We need a cover for the tail of a rotary actuator that also carries two position switches. Its datum is the actuator's rear face; measure rearward.

- Actuator: a boss 16 mm across runs to 3. Three notches 6 mm wide and 4 deep have M2.5 threads on a 28.8 mm circle at 90, 210 and 330 degrees.
- Inside, a magnet and its carrier sweep a 15 mm circle, as far back as 14.6.
- Switch blocks: two, with hollow seats for a 19.2 mm round that starts at 4 and narrows 0.6 degrees a side. Each slides round and locks at 21.4 by an M2.5 screw into a nut inside, 6.4 mm long.
- End cap: closes the end at 26 with a 15 mm spigot, two hooks 2.4 mm wide at 120 and 300 degrees that catch at 23.1, and a key 2 mm wide and 1.2 high at 270 degrees.

The magnet must work through it. Stay within 44 mm across. Expect knocks and oil mist. 4,000 a year.

Steel would screen the magnet, and slots, feet and a cap's catch would all be machining in aluminium. So this is one moulding in PBT-GF30, made with two slides for the slots.

The tube is 19.2 mm outside and 16.3 in the bore at the front, which clears boss and magnet. Both taper to the rear, and the wall stays between 1.5 and 1.8 mm.

Two slots 3.4 mm wide let the blocks' screws travel round. Bridges 3.2 mm wide between the slots hold the tube's end on. The slots' rear edges also serve the cap's hooks, and a notch in the end takes its key.

The flange is 34 mm across and 4 thick, cored out from the front between the feet to walls of 1.6 mm so that it cools more evenly. At each foot 3.5 mm stays solid between the bore and the screw's notch; it cools last and may sink. Three feet, 5.8 mm wide and 4 long, drop into the actuator's notches and stop the cover from turning. The screw heads sit in notches 2.5 mm deep, out of the blocks' way.

CAD program (FreeCAD, mm):

```python
"""Switch cover. Flange on three feet, and the slotted tube round which the switch blocks are set.

Z points forward, and the actuator's rear face lies at z = -12: a place given as 4 rearward is z = -16 here.
"""

import FreeCAD as App
import Part
from FreeCAD import Vector
from math import radians, tan

DRAFT, SHORT_DRAFT = 0.6, 1
M25_CLEAR = 2.8
REAR_Z = -12
BOLT_PCD = 28.8
NOTCH_Z = -8
FOOT_ANGLE = 90
FLANGE_D, FLANGE_Z, FLANGE_SEAT_Z, FLANGE_EDGE = 34, -16, -13.5, 0.7
FOOT_W, HEAD_NOTCH_W, COVER_WALL = 5.8, 5.6, 1.6
TUBE_D, TUBE_BORE, TUBE_BORE_DRAFT, TUBE_Z = 19.2, 16.3, 1.2, -38
SLOT_Z, SLOT_W, BRIDGE_W, BRIDGE_Y = -33.4, 3.4, 3.2, 9.2
KEY_W, KEY_H, KEY_PLAY, KEY_LEAD, KEY_ANGLE = 2, 1.2, 0.3, 12, 270  # its notch lies behind the lower bridge


def lean(length, angle=DRAFT):
    return length * tan(radians(angle))


def outline(points):
    corners = [Vector(*p) for p in points]
    return Part.Face(Part.makePolygon(corners + corners[:1]))


def around(shape, count, first):
    """Copies of a shape that lies toward +X, evenly spaced about Z"""
    return [shape.rotated(Vector(0, 0, 0), Vector(0, 0, 1), first + k * 360 / count) for k in range(count)]


def turned(points):
    """Ring or disc from (radius, z) points, with its seam in line with the first foot"""
    ring = outline([(r, 0, z) for r, z in points]).revolve(Vector(0, 0, 0), Vector(0, 0, 1), 360)
    return ring.rotated(Vector(0, 0, 0), Vector(0, 0, 1), FOOT_ANGLE)


def drafted_bar(x, length, width, z, height, angle):
    """Bar along X whose two sides lean inward as they rise"""
    low, high = width / 2, width / 2 - lean(height, angle)
    profile = outline([(x, -low, z), (x, low, z), (x, high, z + height), (x, -high, z + height)])
    return profile.extrude(Vector(length, 0, 0))


def tube_radius(z):
    return TUBE_D / 2 - lean(FLANGE_Z - z)


def tube_bore_radius(z):
    return TUBE_BORE / 2 - lean(REAR_Z - z, TUBE_BORE_DRAFT)


def slot_shape():
    """One of the tube's two slots, with half of the recess over each bridge."""
    flare = SLOT_W / 2 + lean(FLANGE_D, SHORT_DRAFT)
    y = -BOLT_PCD / 2
    slot = outline([(0, y, SLOT_Z - SLOT_W / 2), (FLANGE_D, y, SLOT_Z - flare), (FLANGE_D, y, SLOT_Z + flare),
                    (0, y, SLOT_Z + SLOT_W / 2)]).extrude(Vector(0, BOLT_PCD, 0))
    bridge = Part.makeBox(BRIDGE_W, 2 * BRIDGE_Y, 2 * SLOT_W, Vector(-BRIDGE_W / 2, -BRIDGE_Y, SLOT_Z - SLOT_W))
    return slot.cut(bridge)


def flange_coring():
    """Three pockets between the feet, which keep the flange's wall even"""
    inner, outer = TUBE_BORE / 2 + COVER_WALL, FLANGE_D / 2 - COVER_WALL
    floor_z = FLANGE_Z + COVER_WALL
    ring = turned([(inner, floor_z), (outer, floor_z), (outer, REAR_Z), (inner, REAR_Z)])
    rib_w = HEAD_NOTCH_W + 2 * COVER_WALL
    rib = Part.makeBox(FLANGE_D / 2, rib_w, REAR_Z - floor_z, Vector(0, -rib_w / 2, floor_z))
    return ring.cut(around(rib, 3, FOOT_ANGLE))


def foot_shape():
    """One foot, rounded toward the tube and flush with the flange's rim"""
    height = NOTCH_Z - REAR_Z
    shrink = lean(height, SHORT_DRAFT)
    end = Part.makeCone(FOOT_W / 2, FOOT_W / 2 - shrink, height, Vector(0, 0, 0), Vector(0, 0, 1), 180)
    end.Placement = App.Placement(Vector(BOLT_PCD / 2, 0, REAR_Z), App.Rotation(Vector(0, 0, 1), 90))
    bar = drafted_bar(BOLT_PCD / 2, FOOT_W, FOOT_W, REAR_Z, height, SHORT_DRAFT)
    limit = turned([(0, REAR_Z), (rim, REAR_Z), (rim - shrink, NOTCH_Z), (0, NOTCH_Z)])
    return end.fuse(bar).common(limit)


def head_notch():
    """Room for one screw head, open at the flange's rim"""
    x, r, z = BOLT_PCD / 2, HEAD_NOTCH_W / 2, FLANGE_SEAT_Z
    low, high = Vector(x, -r, z), Vector(x, r, z)
    arc = Part.Arc(high, Vector(x - r, 0, z), low).toShape()
    sides = Part.makePolygon([low, Vector(x + HEAD_NOTCH_W, -r, z), Vector(x + HEAD_NOTCH_W, r, z), high])
    return Part.Face(Part.Wire([arc] + sides.Edges)).extrude(Vector(0, 0, FLANGE_Z - FLANGE_SEAT_Z))


slot, coring, rim, thick = slot_shape(), flange_coring(), FLANGE_D / 2, REAR_Z - FLANGE_Z
cover = turned([(TUBE_BORE / 2, REAR_Z), (rim, REAR_Z), (rim - lean(thick, SHORT_DRAFT), FLANGE_Z), (TUBE_D / 2, FLANGE_Z),
                (tube_radius(TUBE_Z), TUBE_Z), (tube_bore_radius(TUBE_Z), TUBE_Z)])
rim_edges = [e for e in cover.Edges if isinstance(e.Curve, Part.Circle)
             and abs(e.CenterOfMass.z - FLANGE_Z) < 0.01 and e.Curve.Radius > rim - 1]
cover = cover.makeFillet(FLANGE_EDGE, rim_edges)

cover = cover.fuse(around(foot_shape(), 3, FOOT_ANGLE)).removeSplitter()
cover = cover.cut(around(head_notch(), 3, FOOT_ANGLE))
cover = cover.cut(coring)
hole = Part.makeCylinder(M25_CLEAR / 2, NOTCH_Z - FLANGE_Z, Vector(BOLT_PCD / 2, 0, FLANGE_Z))
cover = cover.cut(around(hole, 3, FOOT_ANGLE))
for half in around(slot, 2, 0):
    cover = cover.cut(half)

# for the end cap's key
key_notch = drafted_bar(TUBE_BORE / 2 - COVER_WALL, 2 * COVER_WALL, KEY_W + KEY_PLAY, TUBE_Z, KEY_H + KEY_PLAY, KEY_LEAD)
cover = cover.cut(around(key_notch, 1, KEY_ANGLE))

result = cover.removeSplitter()
Part.show(result)
```
